Underneath, the welded head of a welding positioner needs a floor that braces its four walls and still lets a fitter reach inside, before a thin hatch on two M5 screws, 57 mm to each side of the middle, shuts out the grinding dust. The side plates stand 136 mm apart and the front wall 103 mm before the rear one; measured from the rear wall and the housing's underside, the fitter must reach pivot locknuts at 33 mm forward and 70 mm up, and the nose of a 19.7 mm index pin at 82.5 mm forward and 20.5 mm up, which stands 9 mm in from one side plate. A clamp screw presses that side plate inward with up to 5.9 kN, 29 mm above the underside, and the yearly need is 600.

Bracing asks for a full plate and the fitter for a large hole, so the floor is a frame: 103 x 136 mm of S235, laser-cut, with a 75 x 100 mm opening. The opening runs from 14 to 89 mm in front of the rear wall, so the locknuts and the pin's axis lie within its length. Its corners have a 15 mm radius.

The steel in front of the opening and behind it is 14 mm wide. If these two strips took the clamp's whole force, they would carry 5,900 / (2 x 14 x 8) = 26 MPa.

The thickness is 8 mm. That gives the hatch's M5 screws ten turns of thread without nuts, and the pin's nose passes 2.6 mm above. A 12 mm floor would touch the pin.

The threads are cut after the housing is welded.

The part in CadQuery (millimetres):

```python
"""Floor. The origin is the middle of its underside, 51.5 mm in front of the rear wall; x points forward and z up."""

import cadquery as cq

HEAD_REAR = -60
HEAD_FRONT = 88
HEAD_Y = 80
FRONT_T, WALL_T, CHEEK_T, FLOOR_T = 25, 20, 12, 8
HAND_HOLE = (75, 100, 15)
HATCH_SCREWS = [(0, -57), (0, 57)]
COVER_M = 5
HEAD_L = HEAD_FRONT - HEAD_REAR
INNER_Y = HEAD_Y - CHEEK_T
FLOOR_L = HEAD_L - WALL_T - FRONT_T

hand_l, hand_w, hand_r = HAND_HOLE
hand_hole = (
    cq.Workplane("XY")
    .rect(hand_l, hand_w)
    .extrude(FLOOR_T)
    .edges("|Z")
    .fillet(hand_r)
)

floor = (
    cq.Workplane("XY")
    .rect(FLOOR_L, 2 * INNER_Y)
    .extrude(FLOOR_T)
    .cut(hand_hole)
    .faces(">Z")
    .workplane(origin=(0, 0, 0))
    .pushPoints(HATCH_SCREWS)
    .hole(COVER_M)
)

result = floor
```
